A child poses this arm of a toy robot by hand; 200,000 are needed a year. From the shoulder axis at the arm's inner face (x outward, y back, z up), it turns in a 5.0 mm bearing from x -5.0 to -0.1, flared over the last 0.3 mm to 5.4 mm at the arm's end and 5.6 mm at the other, in a two-part torso that closes round it, with room behind to x -7.6, 3.6 mm in radius, 4.9 between the stops, and an 8.2 mm rim facing the arm; a 4 mm rubber pad with its heel at x -6.2, y 6.8 gives the friction, and stop faces 29.5 degrees behind straight down and 1.45 mm above the axis in front stop it at 6.5 and 108 degrees. A fist goes on at y -5.3, z -19.5, pointing forward and 12 degrees down, with a socket from x 1.15 to 5.25, 2.95 below to 6.55 above that point and 4.6 mm deep, and is pulled sideways with 70 N, 23 mm from the axis.

Since the torso closes round the arm, the arm can carry a solid flange and needs no snap. It is one polycarbonate moulding.

The peg is 4.8 mm with a 6.8 mm flange, which squeezes the pad by 0.6 mm. A lug of 4.7 mm radius, 36 degrees wide, meets the two stop faces.

Under 70 N the shoulder block heels on the rim, 4.1 mm from the axis: 70 x 23/4.1 = 390 N, and 460 N with an outward pull added. Over 14 mm² that is 33 MPa if the flange bears evenly, against some 60 at the yield of polycarbonate. Were it to bear only on its edge, 3.4 mm off the axis, the peg would have 70 x 27.1/7.5 = 250 N and 250 x 3.4/10.4 = 82 MPa of bending as well, so one side of it yields before the load evens out, and the peg needs a test. Fillets of 0.3 mm ease both ends of the peg. A 2.2 mm bore keeps it from sinking, at some loss of section.

The limb and tenon are solid, and the block is cored from the back, outside a 5 mm root. A tenon 4.0 x 9.4 mm and 4.2 mm long leaves 0.05 mm all round for the bond. Some solvents and oils craze polycarbonate, so the adhesive and the pad's rubber must suit it.

The 70 N decides both the solid limb and the plastic. Just under the shoulder, 16 mm from the pull, the limb is 5.2 x 6.6 mm. Cored to 1.2 mm walls, it would be an open channel there with a section modulus of 21 mm³: 70 x 16/21 = 53 MPa, against some 40 for ABS, with a twist of 70 x 10 = 700 N mm on top. Solid, it has 38 mm³, and so 30 MPa of bending and 18 of shear, together 43 MPa: still too much for ABS, but not for polycarbonate with some 60.

The block's root takes this load on to the peg. Were it 1.8 mm thick, three quarters of the limb would end under a floor of 1.2 mm. At 5 x 8 mm the root could carry the load alone: at the axis, 21 mm from the pull, it would have 70 x 21/33 = 45 MPa of bending and 15 of shear, together 52 MPa. The first samples are checked for sinks and pulled with the same 70 N.

CAD program (CadQuery, mm):

```python
"""Left arm, moulded in polycarbonate."""

from math import acos, cos, radians, sin, tan
import cadquery as cq

WALL = 1.2
RIB = 1.0
DRAFT = 1
FINE_DRAFT = 0.5  # ribs, bosses and bores
PEG_D, PEG_L, PEG_FLANGE, PEG_FLANGE_T, PEG_BORE, PEG_FILLET = 4.8, 5.1, 6.8, 2.2, 2.2, 0.3
LUG_R, LUG_SWEEP = 4.7, 36  # the stop lug on the peg's flange
BLOCK_W, BLOCK_H, BLOCK_D, BLOCK_ROUND, BLOCK_Z = 8.8, 8.6, 8, 0.9, 0.6
BLOCK_RING_X, BLOCK_RING_D, BLOCK_RING_W = 5, 4.4, 0.4
BLOCK_WALL, BLOCK_ROOT = 1.4, 5  # the root takes the limb's load to the peg
KNOB_D, KNOB_L, KNOB_Z = 3.7, 1.7, 1
CAP_D, CAP_L, CAP_Z = 4.4, 3.9, 4.4
ARM_W, FOREARM_W, ARM_DEEP, ELBOW = 6.7, 5.9, 5.2, 12  # the forearm points this far below square
ELBOW_Z, WRIST_Y, WRIST_Z, FOREARM_TOP, FOREARM_UNDER = -16.9, -9.2, -18, 7.6, 4
TENON_X = (1.2, 5.2)
TENON_Z = (-2.9, 6.5)
TENON_L = 4.2
# FRONT looks toward -y, SIDE toward +x
FRONT = cq.Location(cq.Plane.named("XZ"))
SIDE = cq.Location(cq.Plane.named("YZ"))
FAR = 25


def outline(*corners):
    """A face through corners (u, v), or (u, v, radius) where they are rounded."""
    spots, turns = [cq.Vector(c[0], c[1], 0) for c in corners], []
    for k, corner in enumerate(corners):
        at, back, on = spots[k], spots[k - 1], spots[(k + 1) % len(spots)]
        back, on = (back - at).normalized(), (on - at).normalized()
        if len(corner) > 2:
            half = acos(back.dot(on)) / 2
            reach, crown = corner[2] / tan(half), corner[2] / sin(half) - corner[2]
            turns.append((at + back * reach, at + (back + on).normalized() * crown, at + on * reach))
        else:
            turns.append((at,))
    sketch = cq.Sketch()
    for turn, after in zip(turns, turns[1:] + turns[:1]):
        if len(turn) > 1:
            sketch = sketch.arc(*turn)
        sketch = sketch.segment(turn[-1], after[0])
    return sketch.assemble()


def span(u0, u1, v0, v1, radius=0):
    return outline(*[(u, v, radius) if radius else (u, v) for u, v in ((u0, v0), (u1, v0), (u1, v1), (u0, v1))])


def drawn(shape, plane, start, end, draft=0):
    """A sketch drawn from start up to end along the plane's normal, narrowing by the draft."""
    prism = cq.Workplane("XY").placeSketch(shape).extrude(end - start, taper=draft)
    return cq.Workplane(obj=prism.val().moved(plane * cq.Location((0, 0, start))))


def turned(*corners, plane, at=(0, 0)):
    """A profile of (radius, height) revolved about the plane's normal."""
    solid = cq.Workplane("XZ").placeSketch(outline(*corners)).revolve(360, (0, 0, 0), (0, 1, 0))
    return cq.Workplane(obj=solid.val().moved(plane * cq.Location((at[0], at[1], 0))))


def rod(d, at, plane, start, end, draft=FINE_DRAFT):
    """A boss or core pin of diameter d at start, which widens toward end."""
    return turned((0, start), (d / 2, start), (d / 2 + abs(end - start) * tan(radians(draft)), end), (0, end), plane=plane, at=at)


WRIST = cq.Location((0, 0, 0), (1, 0, 0), ELBOW) * cq.Location((0, WRIST_Y, WRIST_Z))


def at_wrist(y, z, *r):
    """A corner given from the wrist, as seen from the side."""
    return (*(WRIST * cq.Location((0, y, z))).toTuple()[0][1:], *r)


def limb_outline(forearm=True):
    """The upper arm from the side, with or without the forearm, whose corners are given from the wrist."""
    half = ARM_DEEP / 2
    top, under = at_wrist(0, FOREARM_TOP), at_wrist(0, -FOREARM_UNDER)
    crook = -half, top[1] + (-half - top[0]) * tan(radians(ELBOW))
    limb = outline((half, -3.5), (-half, -3.5), crook, top, under, at_wrist(2.5, -FOREARM_UNDER, 2), (half + 0.6, ELBOW_Z, 4))
    if not forearm:
        limb = limb.push([((FAR - half) / 2, -FAR / 2)]).rect(FAR + half, FAR, mode="i").reset()
    return limb


def tenon_outline():
    low, high = TENON_Z
    return outline(*[at_wrist(y, z, 0.3) for y, z in ((-TENON_L, low), (2, low), (2, high), (-TENON_L, high))])


def block_windows():
    """The shoulder block is cored from the back, above and below a rib."""
    windows = [span(BLOCK_ROOT, BLOCK_W - BLOCK_WALL + 0.2, BLOCK_Z + side * RIB / 2, BLOCK_Z + side * (BLOCK_H / 2 - WALL), 0.5) for side in (-1, 1)]
    return [drawn(window, FRONT, -BLOCK_D / 2 - 0.1, BLOCK_D / 2 - BLOCK_WALL, FINE_DRAFT) for window in windows]


def make_left_arm():
    face = span(0, BLOCK_W, BLOCK_Z - BLOCK_H / 2, BLOCK_Z + BLOCK_H / 2, BLOCK_ROUND)
    block = drawn(face, FRONT, 0, BLOCK_D / 2, DRAFT).faces("<Y").edges().fillet(0.5)
    block = block.mirror("XZ", union=True)
    ring, rise, centre = BLOCK_RING_D / 2, BLOCK_D / 2, (BLOCK_RING_X, BLOCK_Z)
    block = block.cut(turned((ring, rise + 0.1), (ring - 0.1, rise - 0.3), (ring - BLOCK_RING_W, rise - 0.3), (ring - BLOCK_RING_W - 0.1, rise + 0.1), plane=FRONT, at=centre))
    block = block.union(turned((0, rise - 0.1), (ring - 0.6, rise - 0.1), (ring - 0.62, rise + 0.3, 0.35), (0, rise + 0.3), plane=FRONT, at=centre))

    # solid, to stand a sideways pull on the fist
    lower, upper = [
        drawn(limb_outline(forearm), SIDE, 0.1, width, DRAFT).faces(">X").edges().fillet(0.4)
        for forearm, width in ((True, FOREARM_W), (False, ARM_W))
    ]
    limb = lower.union(upper).union(drawn(tenon_outline(), SIDE, *TENON_X, DRAFT))

    # flanged, with a fillet at both ends and a stop lug
    back, sweep = -PEG_L - PEG_FLANGE_T, radians(LUG_SWEEP)
    peg = turned((0, 1), (PEG_D / 2 + 0.5, 1), (PEG_D / 2 + 0.5, -0.02), (PEG_D / 2, -0.02, PEG_FILLET), (PEG_D / 2, -PEG_L, PEG_FILLET),
                 (PEG_FLANGE / 2, -PEG_L - 0.03), (PEG_FLANGE / 2, back + 0.03), (0, back), plane=SIDE)
    peg = peg.union(drawn(outline((0, 0), (0, -LUG_R), (LUG_R * sin(sweep), -LUG_R * cos(sweep))), SIDE, back + 0.1, -PEG_L - 0.15))

    knob = turned((0, BLOCK_W - 1), (KNOB_D / 2, BLOCK_W - 1), (KNOB_D / 2, BLOCK_W + KNOB_L, 0.9), (0, BLOCK_W + KNOB_L), plane=SIDE, at=(0, KNOB_Z))
    cap = turned((0, 0.15), (CAP_D / 2, 0.15, 0.3), (CAP_D / 2, CAP_L, 1.6), (0, CAP_L), plane=SIDE, at=(0, CAP_Z))
    arm = block.union(knob).union(cap).union(limb).union(peg)
    arm = arm.cut(rod(PEG_BORE, (0, 0), SIDE, 0, back - 1))
    for window in block_windows():
        arm = arm.cut(window)
    return arm


result = make_left_arm()
```
